Under the left side of a microscope's stage, a short steel shaft raises and lowers the condenser. This part is what the fingers turn.

Lengths are measured outward from the end of the shaft's bearing.
- Shaft: 4.56 mm in diameter, knurled from 3.5 to 12 mm, then chamfered to 4 mm at its end, at 12.5 mm.
- A spring washer, 5.2 x 9 mm, lies between the bearing and this part. It must be held at a height of 0.5 mm, where it pushes outward with 25 N.
- The stage's fixed bed is 11.5 mm above the shaft's axis.
- Normal turning takes about 30 N mm. Against a stop a pupil may apply 0.2 N m; the part must not slip on the shaft.
- It is never removed in use.
- Room temperature, 5 to 35 °C; drips and wiping with 70% ethanol.
- 5,000 a year.

For a small grip that is made 5,000 times a year I choose moulded acetal. The flutes and the hollow end come straight out of the mould.

It is 12 mm across at the shaft end, so 30 N mm takes only 30 / 6 = 5 N at the fingers, and 5.5 mm stays free for them below the bed. It is 18 mm long and narrows slightly outward, to leave the mould. Twenty-four fine flutes give grip.

The knob is pressed onto the knurl, which needs no screw. A moulded hole must taper and would grip at one end only, so it is moulded small and reamed to 4.5 mm. That leaves 0.06 mm of interference along the knurl's 8.5 mm. At 0.2 N m the plastic there sees 200 / (2.28 x 122) = 0.7 MPa in shear, which is little for acetal.

The lasting stretch decides the plastic. The press fit widens the hole by 0.06 / 4.5 = 1.3%, and ABS held so can crack when ethanol creeps in from wiping. Acetal withstands both the stretch and the ethanol. Its grip slackens over the years, but the washer's 25 N asks only 25 / 122 = 0.2 MPa of it along the shaft.

The hole is 12 mm deep, and its floor is flat, cut with a flat-ended reamer. The shaft's end stops on it, so the knob's flat face stands 12.5 - 12 = 0.5 mm from the bearing, as the washer needs. In a drill-point cone the shaft's 4 mm end would sink 0.09 mm deeper and leave only 0.41 mm. The outer end is cored 3 mm deep around a cross of ribs, to avoid a thick lump.

CAD program (build123d, mm):

```python
"""Condenser knob, moulded in acetal. z runs outward along the shaft from the knob's flat face, which stands 0.5 mm from the bearing's end."""

from build123d import *


class Bore:
    """A hole that starts at a point and runs along way."""

    def __init__(self, at, way, d, depth, kind):
        self.at, self.way, self.d, self.depth, self.kind = at, way, d, depth, kind


UP = (0, 0, 1)
CUT = Mode.SUBTRACT
RMS = 20.32
PITCH = {1.6: 0.35, 2: 0.4, 2.5: 0.45, 3: 0.5, 4: 0.7, 5: 0.8, RMS: 0.706, 28: 1}
KNOB_HOLES = [Bore((0, 0, 0), UP, 4.5, 12, "ream flat")]  # the shaft's end stops on the flat floor


def outline(points):
    """A face from corners (x, y), arcs (x, y on the way, x, y at the end) and tangent arcs (any label, x, y)."""
    edges = []
    for a, b in zip(points, [*points[1:], points[0]]):
        if len(b) == 4:
            edges.append(Edge.make_three_point_arc(a[-2:], b[:2], b[2:]))
        elif len(b) == 3:
            edges.append(Edge.make_tangent_arc(a[-2:], edges[-1] % 1, b[1:]))
        elif a[-2:] != b:
            edges.append(Edge.make_line(a[-2:], b))
    face = Face(Wire(edges))
    return face if face.normal_at().Z > 0 else -face


def spun(points):
    """A solid about z from an outline of (radius, z)."""
    with BuildPart() as part:
        revolve(Plane.XZ * outline(points), Axis.Z)
    return part.part


def drill_size(hole):
    if hole.kind.startswith("tap"):
        return round((hole.d - PITCH[hole.d]) * 20) / 20
    return round(hole.d - 0.2, 1) if hole.kind.startswith("ream") else hole.d


def drill_depth(hole):
    return hole.depth + (3 * PITCH[hole.d] if hole.kind == "tap blind" else 0)


def bored(holes):
    cutters = []
    for hole in holes:
        r, core, deep = hole.d / 2, drill_size(hole) / 2, drill_depth(hole)
        wall = [] if hole.kind == "sink" else [(r, hole.depth)]
        floor = [(core, hole.depth), (core, deep), (0, deep + 0.6 * core)] if hole.kind.endswith("blind") else [(0, hole.depth)]
        cutters.append(Plane(hole.at, z_dir=hole.way) * spun([(0, 0), (r, 0), *wall, *floor]))
    return cutters


def flutes(angles, r, start, end):
    """Round grip grooves; start and end are (radius, z) of their floor."""
    a, b = Vector(start[0] + r, 0, start[1]), Vector(end[0] + r, 0, end[1])
    return [Rot(0, 0, angle) * Solid.make_cylinder(r, (b - a).length, Plane(a, x_dir=(0, 1, 0), z_dir=b - a)) for angle in angles]


def condenser_knob_moulding():
    with BuildPart() as knob:
        add(spun([(2, 0), (6, 0), (5.6, 17.5), (5.1, 18), (0, 18), (0, 12), (1.8, 12)]))
        add(flutes(range(0, 360, 15), 0.5, (5.6, 1.5), (5.2, 19)), mode=CUT)
        with BuildSketch(Plane.XY.offset(18)):
            Circle(4.2)
            Rectangle(10, 1.2, 45, mode=CUT)
            Rectangle(10, 1.2, -45, mode=CUT)
        extrude(amount=-3, mode=CUT)
    return knob.part


with BuildPart() as knob:
    add(condenser_knob_moulding())
    add(bored(KNOB_HOLES), mode=CUT)

result = knob.part
```
